Under a crate carrier's deck run two cross members, 80 a year in all. Besides stiffening the deck, each receives the legs of plug-in side racks.

The deck is a folded steel pan, 675.4 mm wide inside, with 2.5 mm inside radii where its sides turn down. The sides are 35 high overall. Rack legs are 20 mm round and enter through 22 mm holes in both sides, centred 17.7 below the pan's flat underside, one leg from each side.

Two plates support each member: on the front one their outer faces are 118 from the middle, on the rear one 189. Other deck members are welded to its flanks. The worst load is half the payload, 100 kg, standing on one end. The deck is hosed down and lives in damp air.

A hollow member can be beam and socket at once, so this is a sawn length of 35 x 35 x 2 square tube in S235. With its top against the pan, its middle is 17.5 down, in line with the rack holes. Its 31 mm inside takes the 20 mm leg with room to spare; the leg's inner end can therefore shift a little, which I accept for a stock size.

It is 670 long. That leaves 2.7 mm at each side, so the square-cut ends clear the pan's 2.5 mm bends. Both ends stay open for the legs and let water out. Draining alone doesn't keep S235 from rusting: the deck's powder coat covers the outside, but doesn't reach far into the tube. I therefore have the inside sprayed with cavity wax after coating, with a lance through the rack holes at both ends, and again when the legs have rubbed it off.

The front member is the harder case: 981 N on an overhang of 335 - 118 = 217 mm is 213 N m. On a section of 2,580 mm³ that gives 83 MPa, about a third of yield, without counting the pan's help. Flat flanks make simple weld joints for its neighbours.

The model, in build123d:

```python
"""Deck cross tube. Also a socket for side extensions"""

from build123d import *

DECK_W = 680
DECK_TUBE = (35, 35, 2)
DECK_INSET = 5  # the frame stops short of the skin's bends


def box_section(size, plane=Plane.XZ):
    w, h, wall = size
    with BuildSketch(plane) as section:
        RectangleRounded(w, h, 2 * wall)
        RectangleRounded(w - 2 * wall, h - 2 * wall, wall, mode=Mode.SUBTRACT)
    return section.sketch


size = DECK_TUBE
length = DECK_W - 2 * DECK_INSET

with BuildPart() as piece:
    extrude(box_section(size), amount=length / 2, both=True)

result = piece.part  # cavity wax inside, after the deck's powder coating
```
